Cables, hoses and a laser fibre run 2980 mm along the inside of a machine bed, in a bundle about 75 mm wide and 36 mm high that weighs some 30 N per metre. Two like pieces, end to end, carry it; 400 pieces are needed a year. Measured from the front end of the run, it lies on 120 mm wide cross beams centred at 50, 1300 and 2960 mm, and on 60 mm wide ones at 2120 and 2640 mm, all with level tops. Legs stand 75 mm to one side of its centre line, and a side beam hangs 110 mm above the cross beams. On the side away from the legs, from 100 to 1250 mm and from 1350 to 1930 mm, hopper walls slope down and away at 45 degrees: 70 mm from the centre line, their undersides are 65 mm above the cross beams. More cables must go in later, from above; dust and oil mist are normal.

An open channel lets cables be laid in from above and added later, which a closed duct would not. With the side beam and the hoppers overhead, they go in from the legs' side, through the 65 mm between the wall's top and the beam. Each piece is laser cut from 2 mm S235 and folded twice, to 140 mm wide and 45 mm high outside. That leaves 136 x 43 mm inside for a 75 x 36 mm bundle, 5 mm to the legs and 14 mm to the hoppers.

Two equal lengths of 1490 mm make up the run, so there is one part to cut. The joint falls 190 mm behind the centre of the second wide beam, and the rear piece is joined to the front one there.

The upright walls do the stiffening. Even over the longest gap, 1250 mm, the cables' 30 N/m and the channel's own 35 N/m give only 13 N m, so the flat floor needs no ribs.

The model, in build123d:

```python
"""Raceway. One of its two lengths, drawn in the front one's place in the machine.

The front end of the run is at y = 1420, with y toward the rear; its centre line is at x = 865, with the legs toward +x, and the cross beams' tops are at z = 290.
"""

from build123d import *

SKIN = 2  # thickness of the sheet, and its inside bend radius
LOW_Z = (170, 290)
RACEWAY_X, RACEWAY_Y, RACEWAY_H = (795, 935), (1420, 4400), 45
UP = (0, 0, 1)
RIGHT = (1, 0, 0)
BACK = (0, 1, 0)


def outline(corners):
    """A sketch through corners (u, v), or (u, v, radius) where they are rounded."""
    with BuildSketch() as sketch:
        Polygon(*[c[:2] for c in corners], align=None)
        for radius in {c[2] for c in corners if len(c) > 2}:
            fillet([sketch.vertices().sort_by_distance((*c[:2], 0))[0] for c in corners if c[2:] == (radius,)], radius)
    return sketch.sketch


def folded(corners, t=SKIN, radius=None):
    """The section of a folded sheet. The metal lies left of the line through corners; a third number is that bend's inside radius."""
    points = [Vector(*c[:2]) for c in corners]
    ways = [(b - a).normalized() for a, b in zip(points, points[1:])]
    lefts = [Vector(-w.Y, w.X) for w in ways]
    near, far = [tuple(corners[0])], [tuple(points[0] + lefts[0] * t)[:2]]
    for k in range(1, len(points) - 1):
        inside = corners[k][2] if len(corners[k]) > 2 else radius or t
        turns_left = ways[k - 1].cross(ways[k]).Z > 0
        behind = points[k] + (lefts[k - 1] + lefts[k]) * (t / (1 + lefts[k - 1].dot(lefts[k])))
        near.append((*corners[k][:2], inside + t * turns_left))
        far.append((behind.X, behind.Y, inside + t * (not turns_left)))
    return outline([*near, tuple(corners[-1]), tuple(points[-1] + lefts[-1] * t)[:2], *far[::-1]])


def prism(sketch, axis, span, mode=Mode.ADD):
    """Extrudes a sketch of (y, z), (x, z) or (x, y) along the third axis."""
    plane, way = {"x": (Plane.YZ, RIGHT), "y": (Plane.XZ, BACK), "z": (Plane.XY, UP)}[axis]
    return extrude(Pos(Vector(way) * min(span)) * (plane.location * sketch), abs(span[1] - span[0]), dir=way, mode=mode)


with BuildPart() as part:
    (a, b), z = RACEWAY_X, LOW_Z[1]
    prism(folded([(a, z + RACEWAY_H), (a, z), (b, z), (b, z + RACEWAY_H)]), "y", (RACEWAY_Y[0], sum(RACEWAY_Y) / 2))

result = part.part
```
